A lockable lid covers the filling opening in a robot's flank. Staff open it by hand, and it must stay within 90 degrees. Datum: the middle of the opening, on the body's skin, and the plane that touches the skin 4 mm from there toward the hinge. The skin curves away inward from this plane, by 2.3 mm at the hinge and 4 mm at the opening's free edge.

- Frame opening: 91 x 71 mm. The frame's flat back lies 11 mm under the datum plane.
- Hinge: two 2 mm pins on an upright axis, 42 mm to one side and 3.8 mm under the datum plane. They enter from above and below and reach to 27.5 mm from the middle.
- On the free side the frame has a ledge 40 mm high and 2.2 mm wide, 7.5 mm under the datum plane.
- Lock: a cam lock with a 14 mm threaded barrel and a 17 mm head, 5 mm toward the hinge and 9 mm up. Its cam catches behind the frame's top edge.
- A filler neck, 56 mm across, stands 45 mm behind the skin and 5 mm toward the free side, with its bung's rim 23 mm below the middle. The lid must clear it.

Peroxide drips are normal. 200 a year.

Hinge, stop and lock seat all belong to the lid, so I make it in one piece from sintered PA12, painted against the liquid. The number is too small for a mould with the side cores that the hinge would need.

The skin is 2.4 mm thick, stands 1.4 mm proud and leaves 0.4 mm to the frame above and below. A 5.8 mm barrel along the hinge has 2.3 mm bores for the pins, 8 mm deep. A rib on the free side shuts on the ledge.

Two 4 mm cheeks stiffen the lid. Their lugs reach behind the frame, and at 90 degrees they bear on its back, so the pins are not the stop. The cheeks are quarter discs of 28 mm radius near the hinge, which keeps them clear of the filler neck. The lock sits in a 20 mm boss, its head let into the face.

The part in CadQuery (millimetres):

```python
"""Hatch. Two cheeks stiffen the lid; when it is open, their lugs bear on the back of the frame."""

import math
import cadquery as cq

FLANK = 135  # the flank arcs' centres lie this far behind the axis
PROFILE = [(188, 349), (165.5, 900)]  # size and height
LEAN = math.degrees(math.atan2(PROFILE[0][0] - PROFILE[1][0], PROFILE[1][1] - PROFILE[0][1]))
HATCH_Y, HATCH_Z, HATCH, HATCH_DEPTH, HATCH_PROUD = -4, 711, (96, 76), 11, 1.4
HATCH_RAIL = 2.5
LOCK_AT = (-5, 9)
LOCK_D = 14
LOCK_SEAT = 6
STAY_R = 28
STAY_Y = 30
STAY_T = 4
STAY_LUG = (9, 5)


def waist(z):
    return PROFILE[0][0] - (z - PROFILE[0][1]) * math.tan(math.radians(LEAN))


HINGE_AT = (-HATCH[0] / 2 + HATCH_RAIL + 3.5, -3.8)  # across and depth


def hull(inset=0):
    """The solid inside the skin around the hatch, or inside a face so far under it."""
    reach = 60
    under = inset / math.cos(math.radians(LEAN))
    low, high = (waist(HATCH_Z + v) + FLANK - under for v in (-reach, reach))
    return (
        cq.Workplane("XY", origin=(HATCH_Y, 0, -waist(HATCH_Z) - FLANK))
        .polyline([(0, -reach), (low, -reach), (high, reach), (0, reach)])
        .close()
        .revolve(360, (0, 0), (0, 1))
        .rotate((0, 0, 0), (1, 0, 0), LEAN)
    )


HATCH_OPENING = (HATCH[0] - 2 * HATCH_RAIL, HATCH[1] - 2 * HATCH_RAIL)

width, height = HATCH_OPENING[0] - 0.8, HATCH_OPENING[1] - 0.8
hinge, behind = cq.Workplane("XZ", origin=(HINGE_AT[0], 0, HINGE_AT[1])), HATCH_DEPTH + HINGE_AT[1]

lid = (
    cq.Workplane("XY", origin=((width / 2 + HINGE_AT[0]) / 2, 0, -HATCH_DEPTH))
    .box(width / 2 - HINGE_AT[0], height, HATCH_DEPTH + 5, centered=(True, True, False))
    .edges("|Z")
    .fillet(2)
    .intersect(hull(-HATCH_PROUD))
    .cut(hull(1))
)

for s in (-1, 1):
    side = hinge.workplane(offset=s * STAY_Y)
    diagonal = STAY_R * math.sqrt(0.5)
    cheek = (
        side.moveTo(0, 0)
        .lineTo(0, -STAY_R)
        .threePointArc((diagonal, -diagonal), (STAY_R, 0))
        .close()
        .extrude(s * STAY_T)
    )
    web = (
        side.polyline([(0, 6), (0, -8), (STAY_R - 2, -8), (width - 8, -2.5), (width - 8, 6)])
        .close()
        .extrude(s * STAY_T)
    )
    arm = (
        side.moveTo((1 - behind - STAY_LUG[1]) / 2, 1 - STAY_R + STAY_LUG[0] / 2)
        .rect(behind + STAY_LUG[1] + 1, STAY_LUG[0])
        .extrude(s * STAY_T)
    )
    lug = (
        side.moveTo(-behind - STAY_LUG[1] / 2, 1 - STAY_R + STAY_LUG[0] / 2)
        .rect(STAY_LUG[1], STAY_LUG[0])
        .extrude(s * (HATCH[1] / 2 - 0.5 - STAY_Y))
    )
    lid = lid.union(cheek.union(web).union(arm).intersect(hull(0))).union(lug)

lid = lid.union(
    cq.Workplane("XY", origin=(width / 2 - 2, 0, -7.5)).box(3, 40, 4.5, centered=(True, True, False))
)

lock = cq.Workplane("XY", origin=(*LOCK_AT, -LOCK_SEAT))
lid = (
    lid.union(lock.circle((LOCK_D + 6) / 2).extrude(LOCK_SEAT))
    .cut(lock.circle((LOCK_D + 0.3) / 2).extrude(LOCK_SEAT + 3))
    .cut(lock.workplane(offset=LOCK_SEAT + 0.8).circle((LOCK_D + 3.4) / 2).extrude(2.2))
)

lid = lid.union(hinge.circle(5.8 / 2).extrude(height / 2, both=True))
for end in (-1, 1):
    lid = lid.cut(hinge.workplane(offset=end * height / 2 - 8).circle(2.3 / 2).extrude(16))

result = lid
```
